The foot of a welded sheet-steel pedestal needs a piece inside it that takes the holding-down screws. At the deck the pedestal is 278 mm square inside, with 6 mm inside corner radii, and its four walls lean inward by 0.18 mm for each millimetre of height. Four M6 screws come up through the deck, 123 mm to each side of the centre and 65 mm ahead of and behind it, and end 7.5 mm above the deck. Nobody can reach inside with a nut once the pedestal is closed. Each screw may pull with 450 N. Cables pass up the middle through a 40 mm hole. The joint stands in the rain, on sealant, and 40 are needed a year.

With no access for nuts, the threads have to be in the piece itself. I use a flat ring of 6 mm S235, which welds to the sheet and gives M6 a full diameter of thread.

The ring is 275.9 mm square, the pedestal's inside size at the height of the ring's top face. Its square edge touches the leaning wall there and leaves a 1 mm gap at the foot, which the weld fills.

The screws lie near two of the sides, so those strips are 28 mm wide and the other two only 14 mm. The middle is left open for the cables. Each screw pulls 15 mm from the welded edge. Even if only 28 mm of strip bears that, the stress is 450 × 15 / 168 = 40 MPa.

It is laser-cut, then drilled and tapped. It is coated with the pedestal, threads masked.

The model, in build123d:

```python
"""Pedestal ring."""

from build123d import *

DECK_Z = 550
PEDESTAL_FOOT, PEDESTAL_TOP, PEDESTAL_Z, PEDESTAL_T, PEDESTAL_BEND, PEDESTAL_PLATE = 282, 166, 878, 2, 6, 6
PEDESTAL_SCREWS = [(s * 123, t * 65) for s in (-1, 1) for t in (-1, 1)]
PEDESTAL_RING = 28
CUT = Mode.SUBTRACT


def pedestal_half(z):
    """The half width inside the sheet, so high over the deck."""
    return (PEDESTAL_FOOT + (PEDESTAL_TOP - PEDESTAL_FOOT) * z / (PEDESTAL_Z - DECK_Z)) / 2 - PEDESTAL_T


side = 2 * pedestal_half(PEDESTAL_PLATE)
with BuildPart() as part:
    with BuildSketch():
        RectangleRounded(side, side, PEDESTAL_BEND + 1)
        RectangleRounded(side - 2 * PEDESTAL_RING, side - PEDESTAL_RING, 15, mode=CUT)
        with Locations(*PEDESTAL_SCREWS):
            Circle(3, mode=CUT)
    extrude(amount=PEDESTAL_PLATE)

result = part.part
```
